- Seat for a small air-driven vial clamp on a sheet-metal cover, 60 a year.
- Datum: the clamp's centre, on the cover's upper face. The cover is 1.5 mm aluminium.
- Above lies a 3 mm steel plate, then the clamp's block, which covers x ±15, y -6 to 26. An air cylinder covers x ±12, y -28 to -6.
- Two M4x16 screws come up from under the cover at (±10, 19). They pass through this part and the steel plate into the block, and need at least 6 mm of thread there.
- A cover screw with a head 7.6 mm across sits at (-33, -14).
- A sampling needle presses down on the vial with up to 15 N, and 65 N in a collision.
- Spilt sample and 70% ethanol.

The base has to spread the needle's push over thin sheet and carry the whole clamp. A disc of radius 31 mm does this. The block's corners reach radius 30.0 mm and the cylinder's 30.5 mm, so both lie within its rim, and the nearby screw head is still 1 mm clear.

The screws set the thickness. With 1.5 mm of cover, 3 mm of steel and 5 mm here, an M4x16 screw has 6.5 mm left for the block.

Acetal doesn't scratch the painted cover, takes up little liquid and wipes clean. The outline is milled from sheet, as it isn't quite round: a tab 8 mm wide stands 7 mm out from the rim. The two screw holes are 4.5 mm, plain, so the block above draws everything together.

The model, in build123d:

```python
"""Clamp base."""

from build123d import *

UP = (0, 0, 1)
LOW, CUT = (Align.CENTER, Align.CENTER, Align.MIN), Mode.SUBTRACT
CLEAR = {2: 2.4, 3: 3.4, 4: 4.5, 5: 5.5, 6: 6.6}  # clearance holes; a tapped hole has the screw's size


def level(z, places, x=0, y=0):
    return [(x + u, y + v, z) for u, v in places]


WORLD = Location()
CLAMP_BASE_T = 5
CLAMP_SCREWS = [(-10, 19), (10, 19)]


def spots(frame, points, way=UP):
    return [frame * Plane(p, z_dir=way).location for p in points]


def studs(points, d, height, way=UP, mode=Mode.ADD):
    with Locations(*spots(WORLD, points, way)):
        Cylinder(d / 2, height, align=LOW, mode=mode)


def holes(points, d, depth, way=UP):
    studs(points, d, depth, -Vector(way), CUT)


with BuildPart() as part:
    with BuildSketch():
        Circle(31)
        with Locations(Rot(0, 0, -115) * Pos(31, 0)):
            RectangleRounded(14, 8, 2)
    extrude(amount=CLAMP_BASE_T)
    holes(level(CLAMP_BASE_T, CLAMP_SCREWS), CLEAR[4], CLAMP_BASE_T)

result = part.part
```
